The load plate of a precision stage has six screw access holes in its top. Each must be closed once the screws are tight, or dust and chips fall through onto a sliding steel strip.

- Hole: 9.5 mm across and 1.8 mm deep, with a 0.2 mm lead-in at the top. Below it continues at 9.1 mm.
- A flat fixture is bolted onto the plate and must bear on the plate only, so nothing may reach the top surface.
- It goes in by thumb or a light press, must stay in under vibration, and may be destroyed when taken out for service.
- It carries no load.
- Yearly need: 6,000, six for each stage.

A small disc that grips by itself is enough here. PA6 is tough and gives a little, and at 6,000 a year a mould is sensible.

The plug is 1.6 mm thick. Resting on the narrow ledge where the hole steps in to 9.1 mm, it ends 0.2 mm below the plate's top, at the foot of the lead-in. The fixture cannot touch it.

Its round is 9.54 mm, only 0.04 over the hole, and moulding may bring it out smaller. Eight small ribs therefore stand 0.15 mm beyond the hole's wall and crush as the plug goes in. They hold it across the spread of moulded sizes.

Underneath is a hollow 7.5 mm across and 0.6 deep. It leaves about 1 mm of wall all round, which cools evenly and keeps the visible face flat. The gate sits in this hollow, where its stub touches nothing.

The model, in CadQuery:

```python
"""Hole plug. A shallow cup, open below."""

import cadquery as cq

PRESS = 0.04  # interference of small press fits
CRUSH, CRUSH_RIB = 0.15, 0.4  # ribs that hold moulded pegs and plugs where the round between them comes out small
PLUG_D = 9.5
PLUG_T = 1.6
PLUG_WALL = 1


def ribbed(hole, ribs):
    """The section of a moulded peg or plug, whose ribs crush in that hole."""
    return (
        cq.Sketch()
        .circle((hole + PRESS) / 2)
        .parray(hole / 2 + CRUSH - CRUSH_RIB, 180 / ribs, 360, ribs)
        .circle(CRUSH_RIB)
        .reset()
        .clean()
    )


def hole_plug_outside():
    section = ribbed(PLUG_D, 8)
    return cq.Workplane("XY").placeSketch(section).extrude(PLUG_T)


outside = hole_plug_outside()
plug = outside.cut(
    cq.Workplane("XY").circle(PLUG_D / 2 - PLUG_WALL).extrude(PLUG_T - PLUG_WALL)
)

result = plug
```
